This part joins the two tubes of a small door hinge and lets one turn on the other by 225 degrees. Each tube is 25 mm long, 3 mm outside and 2.1 mm inside, and they stand end to end on an upright axis. In the lower hinge they touch; in the upper one they are 0.4 mm apart. The pin must stay in the tube on the jamb for good and leave the door's tube free, and nothing may stand out beyond the tubes' 3 mm diameter, because the door's edge passes close by. The door pulls each hinge sideways with 1.5 N. Solder is used near by and must not be needed here, as it would creep into the moving tube. A lantern has two hinges: 4,000 pins a year.

A 2 mm C260 brass wire runs in the 2.1 mm bores with 0.05 mm to spare all round. With 1.5 N at the middle of a tube, 12.5 mm out, it bends by 1.5 x 12.5 / 0.785 = 24 MPa, so stock wire is ample.

Both ends are upset to 2.8 mm diameter and 0.6 mm thick. That catches 0.35 mm of the tube's end all round and stays inside its 3 mm outline. One head is formed beforehand. The other end is left plain, passed through both tubes and peened, which also tightens it in the jamb's tube without solder.

Between the heads are 50.8 mm. The tubes take 50 mm in the lower hinge and 50.4 mm in the upper, so 0.8 or 0.4 mm of end play remains and one pin suits both.

CAD program (FreeCAD, mm):

```python
"""Hinge pin. Headed at one end; the other is peened tight in the jamb's knuckle."""

import FreeCAD as App
import Part
from FreeCAD import Vector

KNUCKLE = 25
END_PLAY = 0.4
PIN_D = 2
PIN_HEAD_D = 2.8
PIN_HEAD = 0.6
PIN = 2 * (KNUCKLE + END_PLAY)

pin = Part.makeCylinder(PIN_D / 2, PIN)
top_head = Part.makeCylinder(PIN_HEAD_D / 2, PIN_HEAD, Vector(0, 0, PIN))
bottom_head = Part.makeCylinder(PIN_HEAD_D / 2, PIN_HEAD, Vector(0, 0, -PIN_HEAD))

result = pin.multiFuse([top_head, bottom_head]).removeSplitter()
Part.show(result)
```
